- Carries one drive wheel's shaft and gearmotor on the side of a robotic mower's tub. 60,000 a year.
- Datum: the wheel axis; distances run outward from the mower's middle, in mm.
- Tub: pad face at 113, with a 32.6 bore reaching inward to 103, and 4.2 screws at (±22, ±14). An O-ring 33 × 1.5 seals this face. The tub's rim overhangs the pad, with its underside 20.5 above the axis.
- Gearhead: face at 103, a 13 spigot 2.5 high, four M3 screws on a 19 circle. Its output must line up with the shaft.
- Shaft: 12 mm, with 6001 bearings (28 × 8) at 110 to 118 and 124 to 132, and a 28 × 7 lip seal outside them.
- The bearings must not creep outward.
- Wheel: centre plane at 162, 150 N in a shock, 4.5 Nm. From 136 outward, stay inside 37 diameter.

The gearhead's spigot and two ball bearings must share one axis, because the shaft plugs straight into the gearhead. Moulding alone will not hold that. The part is moulded in glass-filled nylon with its seats 0.6 mm undersize at their mouths, and the bearing seat, for draft, 1.2 mm at its inner end; then the 27.95 mm bearing seat and the 13 mm spigot bore are cut in one chucking.

A 150 N shock at the wheel loads the outer bearing with 150 × 48 / 14 = 514 N. The wall round it is about 3.5 mm thick.

The flange, 55 × 40.6 × 3.5 mm, spreads this to four screws, and two ribs brace the barrel. They end at 133 mm, clear of the wheel. The flange's top edge passes 0.2 mm under the tub's rim. A spigot fills the tub's bore, and a 1.15 mm groove squeezes the O-ring by about a quarter.

A circlip groove just outside the outer bearing holds the stack. The seal sits beyond it in the same bore. A 3 mm floor carries the gearhead's screws.

The model, in FreeCAD:

```python
"""Axle housing. Bolts to the tub's side and carries gearmotor, bearings, circlip and seal."""

import math
import FreeCAD as App
import Part
from FreeCAD import Vector

PLATE = 3                   # glass-filled mouldings of the mechanism
DRAFT = 1.5
CLEAR_D = 4.6
CORED = 0.6                 # by which a seat's mouth is moulded smaller than it is cut; draft adds to this farther in
AXLE_FLOOR_Y = 103
PAD_Y = 113
AXLE_END_Y = 141
GEAR_PCD = 19
GEAR_PILOT = (13, 2.5)
O_RING_GROOVE = (16.4, 18.5, 1.15)
PAD_BORE, PAD_SCREWS = 32.6, [(x, z) for x in (-22, 22) for z in (-14, 14)]
BEARING_Y = (110, 124)
BEARING_SEAT = 27.95
CIRCLIP_Y, CIRCLIP_GROOVE = 132.05, (29.4, 1.3)             # DIN 472 size 28


def tan(degrees):
    return math.tan(math.radians(degrees))


def polar(r, degrees):
    return r * math.cos(math.radians(degrees)), r * math.sin(math.radians(degrees))


def outline(x, y, length, width, r, z=0, inset=0):
    """A closed outline of a rounded rectangle about (x, y), moved inward by inset."""
    dx, dy = length / 2 - r, width / 2 - r
    arcs = [Part.makeCircle(r - inset, Vector(x + i * dx, y + j * dy, z), Vector(0, 0, 1), start, start + 90)
            for i, j, start in ((1, 1, 0), (-1, 1, 90), (-1, -1, 180), (1, -1, 270))]
    edges = []
    for arc, following in zip(arcs, arcs[1:] + arcs[:1]):
        edges.append(arc)
        edges.append(Part.makeLine(arc.valueAt(arc.LastParameter), following.valueAt(following.FirstParameter)))
    return Part.Wire(edges)


def drafted(x, y, length, width, r, z0, z1, draft=DRAFT):
    """A prism that narrows from z0 toward z1."""
    return Part.makeLoft([outline(x, y, length, width, r, z0),
                          outline(x, y, length, width, r, z1, abs(z1 - z0) * tan(draft))], True, True)


def cone(z0, z1, r0, r1):
    return Part.makeCone(r0, r1, abs(z1 - z0), Vector(0, 0, z0), Vector(0, 0, z1 - z0))


def taper(z0, z1, d, draft=0.5):
    """A round boss or hole, d across at z0, that narrows toward z1; a negative draft widens it."""
    return cone(z0, z1, d / 2, d / 2 - abs(z1 - z0) * tan(draft))


def tube(tip, root, r0, r1, draft=0.5):
    """A round wall from radius r0 to r1 at its free edge."""
    return taper(tip, root, 2 * r1, -draft).cut(taper(tip, root, 2 * r0, draft))


def rod(at, z0, z1, d):
    return Part.makeCylinder(d / 2, z1 - z0, Vector(at[0], at[1], z0))


def make_housing_blank():
    """The axle housing as moulded."""
    spigot, flange, cored = PAD_BORE / 2, PAD_Y + 3.5, (BEARING_SEAT - CORED) / 2
    pilot = (GEAR_PILOT[0] - CORED) / 2
    housing = taper(PAD_Y + 1, AXLE_FLOOR_Y, 2 * spigot, 1)
    ribs = [drafted(x, 0, 10, 2.2, 0.6, AXLE_END_Y - 8, flange - 1, -0.5) for x in (21, -21)]
    housing = housing.multiFuse([drafted(0, 0, 55, 40.6, 6, PAD_Y, flange),
                                 taper(AXLE_END_Y, flange - 1, 34.5, -1)] + ribs).removeSplitter()
    for hollow in (cone(AXLE_FLOOR_Y, AXLE_FLOOR_Y + PLATE, pilot - 0.05, pilot),
                   cone(AXLE_FLOOR_Y + PLATE, BEARING_Y[0], 12.5, 12.6),
                   cone(BEARING_Y[0], AXLE_END_Y, cored - 0.3, cored)):
        housing = housing.cut(hollow)
    housing = housing.cut(tube(PAD_Y + O_RING_GROOVE[2], PAD_Y, *O_RING_GROOVE[:2], 3))
    for at in PAD_SCREWS:
        housing = housing.cut(rod(at, PAD_Y, flange, CLEAR_D))
    for angle in (45, 135, 225, 315):
        housing = housing.cut(rod(polar(GEAR_PCD / 2, angle), AXLE_FLOOR_Y, AXLE_FLOOR_Y + PLATE, 3.4))
    return housing


r, groove, width = BEARING_SEAT / 2, CIRCLIP_GROOVE[0] / 2, CIRCLIP_GROOVE[1]
housing = make_housing_blank()
housing = housing.cut(rod((0, 0), BEARING_Y[0], AXLE_END_Y - 0.5, 2 * r))
housing = housing.cut(rod((0, 0), CIRCLIP_Y, CIRCLIP_Y + width, 2 * groove))
housing = housing.cut(cone(AXLE_END_Y - 0.5, AXLE_END_Y, r, r + 0.5))
housing = housing.cut(rod((0, 0), AXLE_FLOOR_Y, AXLE_FLOOR_Y + PLATE, GEAR_PILOT[0]))       # centres the gearhead on the bearings

result = housing.removeSplitter()
Part.show(result)
```
